Two motors in a robot's forearm each drive a long shaft at half motor speed. Design the driven gear on that shaft.

Zero is the shim against the shaft's bearing; count toward the shaft's free end.

- Mating pinion: module 1, 20 teeth, 20° pressure angle, 30 mm away; its teeth span 7 to 18.
- Shaft: 12 mm with a 4 mm key. An end washer clamps the gear at 18.
- A bearing keeper with a 24 mm opening reaches to 0.9, and its screw heads, on a 35.5 circle, to 3.9.
- The housing bore round the gear is 43.5 mm.
- Torque: up to 9.6 N m, reversing. Speed: 2,500 rpm, in grease.
- Backlash about 0.04 mm.
- 3,000 a year.

Half speed at 30 mm centres means 40 teeth of module 1. The tip circle is then 42 mm, which clears the housing by 0.75 all round.

The teeth are 10 mm wide, from 8 to 18, so the pinion covers them fully and the keeper's screws stay 4 mm away. A 22 mm hub bridges the rest. It passes through the keeper's opening and rests on the shim, so the end washer clamps the gear without a separate spacer.

The tooth load is 9.6/0.020 = 480 N. At the tooth root that makes about 480/(10 x 1 x 0.39) = 123 MPa, little for 16MnCr5; the hard case is there against wear from constant reversing.

The blank is turned, then hobbed. Each tooth is thinned by 0.02 mm, half of the mesh's backlash. After case hardening the bore is ground. The keyway runs through.

The model, in CadQuery:

```python
"""Wrist gear. z = 0 is the face under the end washer, which the brief puts at 18; z runs back toward the bearing, and the hub meets the shim at z = 18."""

import math
import cadquery as cq

KEYS = {9: (3, 1.8, 1.4), 10: (3, 1.8, 1.4), 12: (4, 2.5, 1.8), 17: (5, 3, 2.3), 19: (6, 3.5, 2.8), 22: (6, 3.5, 2.8)}  # DIN 6885 by shaft: width, depth in the shaft, depth in the hub


def polar(radius, angle):
    return radius * math.cos(math.radians(angle)), radius * math.sin(math.radians(angle))


def keyway(shaft, h0, h1):
    """The slot for a key in a hub, toward +x."""
    width, _, depth = KEYS[shaft]
    return (
        cq.Workplane("XY", origin=(0, 0, h0 - 1))
        .box(shaft / 2 + depth, width, h1 - h0 + 2, centered=(False, True, False))
    )


def thinning(module):
    """What each tooth of a spur gear gives to the backlash; the mesh has twice that, and the motor is set to it within its spigot's play."""
    return 0.02 * module


def gaps(module, teeth, h0, h1):
    """What the hob takes out of a blank: an involute spur gear of 20 degrees, with a tooth on +x."""
    pitch = module * teeth / 2
    base, tip, root = pitch * math.cos(math.radians(20)), pitch + module, pitch - 1.25 * module
    step = 360 / teeth

    def involute(r):
        a = math.acos(min(base / r, 1))
        return math.tan(a) - a

    def half(r):
        return math.degrees((math.pi * module / 2 - thinning(module)) / (2 * pitch) + involute(pitch) - involute(r))

    radii = [root + (tip - root) * k / 5 for k in range(6)]
    gap = (
        cq.Workplane("XY", origin=(0, 0, h0))
        .moveTo(*polar(root, half(root)))
        .spline([polar(r, half(r)) for r in radii[1:]], includeCurrent=True)
        .lineTo(*polar(tip + module, half(tip)))
        .lineTo(*polar(tip + module, step - half(tip)))
        .lineTo(*polar(tip, step - half(tip)))
        .spline([polar(r, step - half(r)) for r in radii[-2::-1]], includeCurrent=True)
        .threePointArc(polar(root, step / 2), polar(root, half(root)))
        .close()
        .extrude(h1 - h0)
        .val()
    )
    return cq.Workplane("XY").polarArray(0, 0, 360, teeth).eachpoint(lambda loc: gap.moved(loc))


WRIST_GEARS = (1, 20, 40)
MODULE, TEETH = WRIST_GEARS[0], WRIST_GEARS[2]
TIP_RADIUS = MODULE * (TEETH + 2) / 2
FACE_WIDTH = 10
HUB_RADIUS = 11
LENGTH = 18
BORE = 12
CHAMFER = 0.3

blank = (
    cq.Workplane("XY")
    .circle(TIP_RADIUS)
    .extrude(FACE_WIDTH)
    .edges("%CIRCLE")
    .chamfer(CHAMFER)
    .faces(">Z")
    .workplane(origin=(0, 0, FACE_WIDTH))
    .circle(HUB_RADIUS)
    .extrude(LENGTH - FACE_WIDTH)
    .faces(">Z")
    .edges()
    .chamfer(CHAMFER)
    .faces(">Z")
    .workplane(origin=(0, 0, LENGTH))
    .hole(BORE)
    .edges(cq.selectors.RadiusNthSelector(0))
    .chamfer(CHAMFER)
)

result = (
    blank
    .cut(gaps(MODULE, TEETH, -0.5, FACE_WIDTH + 0.5))
    .cut(keyway(BORE, 0, LENGTH))
)
```
